Needed: the driven belt wheel on the rear end of a hollow shaft in a robot's forearm. Datum is the rear face of the shaft's ball bearing; distances run backward from it.

The shaft is 30 mm, with the wheel's seat ground 0.012 mm over that for a tight fit, and ends at 27 mm. It carries a 5 × 5 key from 8 to 24 mm. The wheel must also hold the bearing's inner ring forward. That ring lies inside another wheel and is reached only through a 44 mm opening; the other wheel's flange ends at 5.4 mm. The motor plate begins at 31 mm.

A T5 belt, 16 mm wide, runs with its middle at 17.5 mm. The motor's wheel has 44 teeth and no flanges, and both must turn at the same speed. Torque is up to 7.8 N m either way, at 3,300 rpm. The wheel must come off for a belt or bearing change. It runs dry. 400 a year.

Equal speed means 44 teeth, so the wheel is 69.2 mm over the teeth. The belt pulls with 7.8 / 0.035 = 223 N. The toothed face is 19 mm wide for the 16 mm belt.

As the motor's wheel has no flanges, this one must guide the belt. On either side it has a 62 mm seat, 1.5 mm long, for a pressed-on flange of 1 mm sheet; the lip that stands out is rolled over it. The usual 0.5 mm lead-in would take the corner off the whole height of this 0.5 mm lip and leave nothing straight to roll, so both edges have a break of only 0.1 mm.

In front a hub of 40 mm reaches through the 44 mm opening and rests on the bearing's inner ring. Over the keyway the hub has only 2.7 mm of wall, which is why I take C45 and not aluminium. An M5 set screw enters between the flanges and presses on the key, so the wheel can't creep backward. The wheel sits 0.012 mm tight on the shaft, and the gap of about 1 mm between its front flange and the other wheel's is too narrow for a puller's claws. To let it come off, the rear face has two M6 puller threads, 12 mm deep, opposite each other on a 46 mm circle and a quarter turn from the keyway. A thinner shaft runs through the hollow one and stands 33 mm out of it, so the puller presses on the hollow shaft's end through a capped tube of 28 mm outside.

It is turned, the teeth are hobbed, the keyway is broached through, and it is blackened.

The part in CadQuery (millimetres):

```python
"""A5 pulley. z = 0 is the rear edge of the toothed face and z runs forward: the brief's datum, the bearing's rear face, lies at z = 27."""

import math
import cadquery as cq

LEAD = 0.5  # lead-in on turned edges and milled seats
KEY_PLAY = 0.03
RING_GRIP = 0.08
POINT = 140  # drill point
PITCH = {5: 0.8, 6: 1}
KEY = {5: (5, 3)}  # DIN 6885 by width: height, depth in the shaft


def polar(radius, angle):
    return radius * math.cos(math.radians(angle)), radius * math.sin(math.radians(angle))


def both(v):
    return -v, v


def keyway_reach(shaft, width):
    """From the axis to the floor of a hub's keyway, DIN 6885."""
    return shaft / 2 + KEY[width][0] - KEY[width][1] + 0.3


BELT_PITCH = 5
PULLEY_TEETH = 44
SHAFT_D, SHAFT_KEY = 30, 5
A5_BEARING_X = -195
T5_UNDER = 0.83  # from the pitch diameter down to the rim
PULLEY_OD = round(PULLEY_TEETH * BELT_PITCH / math.pi - T5_UNDER, 1)
PULLEY_MODULE, PULLEY_SHIFT, PULLEY_ANGLE, PULLEY_PLAY = 1.5, 1, 20, 0.25  # the hob's settings for the T5 groove: 3.0 wide at the rim, 1.85 at the belt tooth's tip, 2 deep. Its flanks are slightly curved
PULLEY_X, PULLEY_FACE = -222, 19
RIM_BORE = 62
RIM_SEAT = 1.5
LIP_BREAK = 0.1  # on the edges of both flange seats, in place of the lead-in: the lip stays straight for rolling
HUB_D = 40
HUB_END = A5_BEARING_X - PULLEY_X
SET_SCREW = (5, 12)
PULLER_SCREW, PULLER_CIRCLE = (6, 12), 46  # threads in the rear face, a quarter turn from the keyway


def tooth_gap(module, teeth, backlash, angle=20, shift=0):
    """One involute gap, on +x: its flank from the root to beyond the tip."""
    pitch, slant = module * teeth / 2, math.radians(angle)
    base, root = pitch * math.cos(slant), pitch - (1.25 - shift) * module

    def flank(r):
        lean = math.acos(min(base / r, 1))
        return polar(r, math.degrees((math.pi * module / 2 - 2 * shift * module * math.tan(slant) + backlash) / (2 * pitch) + math.tan(lean) - lean - math.tan(slant) + slant))

    return [flank(r) for r in (root, max(base, root + 0.3 * module), root + 1.25 * module, root + 2.35 * module)]


def teeth(module, count, start, end, backlash, angle=20, shift=0):
    """The gaps of a spur gear; one lies on +x."""
    upper = tooth_gap(module, count, backlash, angle, shift)
    lower = [(x, -y) for x, y in upper]
    gap = (
        cq.Workplane("XY", origin=(0, 0, start))
        .moveTo(*lower[0])
        .lineTo(*lower[1])
        .threePointArc(lower[2], lower[3])
        .threePointArc((upper[3][0] + module, 0), upper[3])
        .threePointArc(upper[2], upper[1])
        .lineTo(*upper[0])
        .close()
        .extrude(end - start)
        .val()
    )
    return cq.Workplane("XY").polarArray(0, 0, 360, count).eachpoint(lambda loc: gap.moved(loc))


# the turned blank, as (radius, z)
bore, hub, rim, seat = SHAFT_D / 2, HUB_D / 2, PULLEY_OD / 2, (RIM_BORE + RING_GRIP) / 2
front = PULLEY_FACE + RIM_SEAT
wheel = (
    cq.Workplane("XZ")
    .polyline([
        (bore + LEAD, -RIM_SEAT),
        (seat - LIP_BREAK, -RIM_SEAT),
        (seat, LIP_BREAK - RIM_SEAT),
        (seat, 0),
        (rim - LEAD, 0),
        (rim, LEAD),
        (rim, PULLEY_FACE - LEAD),
        (rim - LEAD, PULLEY_FACE),
        (seat, PULLEY_FACE),
        (seat, front - LIP_BREAK),
        (seat - LIP_BREAK, front),
        (hub, front),
        (hub, HUB_END - LEAD),
        (hub - LEAD, HUB_END),
        (bore + LEAD, HUB_END),
        (bore, HUB_END - LEAD),
        (bore, LEAD - RIM_SEAT),
    ])
    .close()
    .revolve(360, (0, 0), (0, 1))
)

# set screw thread
set_screw = (
    cq.Workplane("YZ", origin=(13, 0, PULLEY_FACE / 2 + 1))
    .circle(SET_SCREW[0] / 2)
    .extrude(PULLEY_OD / 2 - 13)
)
wheel = wheel.cut(set_screw)

# puller threads
d, depth = PULLER_SCREW
drill_r = (d - PITCH[d]) / 2
drilled_depth = depth + 3 * PITCH[d]
puller = (
    cq.Workplane("XZ", origin=(0, 0, -RIM_SEAT))
    .polyline([
        (0, 0),
        (d / 2, 0),
        (d / 2, depth),
        (drill_r, depth),
        (drill_r, drilled_depth),
        (0, drilled_depth + drill_r / math.tan(math.radians(POINT / 2))),
    ])
    .close()
    .revolve(360, (0, 0), (0, 1))
)
for y in both(PULLER_CIRCLE / 2):
    wheel = wheel.cut(puller.translate((0, y, 0)))

# belt grooves
wheel = wheel.cut(teeth(PULLEY_MODULE, PULLEY_TEETH, 0, PULLEY_FACE, PULLEY_PLAY, PULLEY_ANGLE, PULLEY_SHIFT))

# keyway
keyway = (
    cq.Workplane("XY", origin=(0, 0, -RIM_SEAT))
    .box(keyway_reach(SHAFT_D, SHAFT_KEY), SHAFT_KEY + KEY_PLAY, HUB_END + RIM_SEAT, centered=(False, True, False))
)
result = wheel.cut(keyway)
```
